Design the head plate of a lifting mast: two cylinders push it up, and it takes the mast's rails and chain sheaves with it. 400 a year.

Origin: centre plane, front faces of the two rails, and the plungers' top ends. The rails stand 268 to 324 mm to each side and end 35 mm above the plungers. Each plunger has an M12 thread, 375 mm to the side and 40 mm behind the rail faces. Sheave plates, 20 mm thick, stand 226 to 246 mm to each side and start 68 mm ahead. Between them, sheaves and chains need everything behind a line 47 mm ahead. A 25 mm doubler, at least 49 mm wide in the middle, is welded underneath. Two small chain guards lie on top, with 9 mm holes 205 and 245 mm to each side, 92 mm ahead.

Free width is 409 mm to each side; ahead, 145 mm. Each plunger pushes with 14 kN, at most 17.3 kN. The chains pull down 212 mm from the centre.

The cylinders push outside the rails and the chains pull inside them, so the plate works as a beam on its flat side. I plasma cut it from 35 mm S355, which ends flush with the rails, and drill it.

Between the sheave plates it is 57 mm wide, ending 70 mm ahead of the rail faces and so clear of the sheaves. With the doubler the beam is 60 mm deep: 14 kN × 163 mm / 29,400 mm³ = 78 MPa.

Outside the rails an ear, 71 mm wide, reaches back over each plunger. The plunger pushes 40 mm behind the rail faces, so at most 17.3 kN × 40 mm / 14,500 mm³ = 48 MPa bends the ear. The edge between ear and sheave plate lies along the rail's face for its weld.

The plunger screws are M12, countersunk, so nothing stands up there. Four M8 threads, 20 mm deep, hold the chain guards. The front corners are cut off at a slant toward the ears.

The model, in OpenSCAD:

```openscad
// Top tie, the mast's head plate. The rails' front faces lie at y = 382, and ahead is toward -y; z = 0 is at the plungers' top ends.

$fn = 96;
eps = 0.01;

TRACK = 78;
INNER_Y = 435;
I_X = 296;
I_W = 56;
I_FLANGE = 14;
MAST_TOP = 1415;
I_IN = I_X - I_W / 2;
I_BACK = INNER_Y - TRACK / 2 - I_FLANGE;
TOP_TIE_Z = 1380;
TOP_TIE_FRONT = 255;
TOP_TIE_BACK = 312;
LUG_X = 226;
LUG_T = 20;
SHEAVE_GUARD_SCREWS = [[205, 290], [245, 290]];
RAM_X = 375;
RAM_Y = 422;
CLEAR_12 = 13.5;

thickness = MAST_TOP - TOP_TIE_Z;
out = RAM_X + 25;
end = RAM_Y + 30;

function unit(v) = v / norm(v);
function xy(p) = [p[0], p[1]];

// The points of one convex corner, rounded by r, on a counterclockwise outline.
function corner(before, here, after, r) =
    r == 0 ? [here] :
    let (
        a = unit(before - here),
        b = unit(after - here),
        half = acos(a * b) / 2,
        inward = unit(a + b),
        centre = here + inward * r / sin(half),
        middle = atan2(-inward[1], -inward[0]),
        steps = ceil($fn / 4)
    )
    [for (i = [0 : steps])
        let (t = middle + (90 - half) * (2 * i / steps - 1))
        centre + r * [cos(t), sin(t)]];

// A polygon of [x, y, radius] corners.
module outline(points) {
    n = len(points);
    polygon([for (k = [0 : n - 1])
        each corner(xy(points[(k + n - 1) % n]), xy(points[k]),
                    xy(points[(k + 1) % n]), points[k][2])]);
}

// The corners of one half, and their mirror image in the second axis.
function both(half) = concat(half,
    [for (k = [len(half) - 1 : -1 : 0]) [-half[k][0], half[k][1], half[k][2]]]);

// A hole of diameter d, down from the mouth.
module bore(d, depth) {
    translate([0, 0, -depth]) cylinder(d = d, h = depth + eps);
}

// Clearance hole for an ISO 10642 head, flush with the mouth.
module countersink(thread, hole, depth) {
    head = 2.24 * thread + 0.2;
    sink = (head - hole) / 2;
    bore(hole, depth);
    translate([0, 0, -sink])
        cylinder(r1 = hole / 2, r2 = head / 2 + eps, h = sink + eps);
}

module top_tie() {
    difference() {
        linear_extrude(thickness)
            outline(both([
                [290, TOP_TIE_FRONT, 30],
                [out, 320, 30],
                [out, end, 15],
                [I_IN + I_W + 5, end, 5],
                [I_IN + I_W + 5, I_BACK, 0],
                [LUG_X + LUG_T, I_BACK, 0],
                [LUG_X + LUG_T, TOP_TIE_BACK, 0]
            ]));
        for (side = [-1, 1]) {
            translate([side * RAM_X, RAM_Y, thickness])
                countersink(12, CLEAR_12, thickness + eps);
            for (p = SHEAVE_GUARD_SCREWS)
                translate([side * p[0], p[1], thickness])
                    bore(8, 20);
        }
    }
}

top_tie();
```
